- Houses the two bushes in which a lifter's rear-wheel post turns by hand, 90° each way. The post also slides 3 mm up and down.
- Post: 30 mm.
- Bushes: flanged, 30 × 34 × 26, flange 42 mm across and 2 mm thick. The flanges bear on the housing's two ends.
- Those ends lie 395 and 572 mm above the floor.
- It is welded into two level plates, 8 mm thick at the lower end and 6 mm at the upper. Their holes can be up to 60 mm.
- A sideways skid of 2 kN at the floor loads the lower bush with 7.3 kN.
- Greased, in dust and splashes. 150 a year.

Welding pulls a housing out of true, and two bushes out of line would make the post bind. The head is therefore a turned S355 tube, welded into its plates first and bored to size afterwards.

It is 177 mm long, the full distance between the flanges. That spreads the bushes as far as the space allows and keeps their reaction down. The lower one sees 7,300 / (30 × 24) = 10 MPa.

The outside is 48 mm, which leaves 7 mm of wall round the 34 mm seats. Each seat is 25 mm deep for the 24 mm of bush behind the flange, so the flange always lands first. Between the seats the bore is 32 mm, 1 mm clear of the post all round, and needs no fine finish. A short lead-in at each end starts the bush straight.

CAD program (CadQuery, mm):

```python
"""Steering head."""

import cadquery as cq

HEAD_TUBE_D = 48
HEAD_LOW = 395
HEAD_TOP = 572
POST_SEAT = 34
HEAD_HOUSING = (HEAD_TUBE_D, 32, POST_SEAT, 25)


def half_section(rows):
    """Half the section of a round piece, from rows of (diameter, z)."""
    return cq.Workplane("XZ").polyline([(d / 2, z) for d, z in rows]).close()


def housing(outside, bore, seat, depth, length):
    """A tube about its middle, with a seat and a lead-in at each end."""
    end = [(bore, length / 2 - depth), (seat, length / 2 - depth), (seat, length / 2 - 1), (seat + 2, length / 2), (outside - 1, length / 2), (outside, length / 2 - 0.5)]
    return half_section(end + [(d, -z) for d, z in end[::-1]]).revolve(360, (0, 0, 0), (0, 1, 0))


result = housing(*HEAD_HOUSING, HEAD_TOP - HEAD_LOW)
```
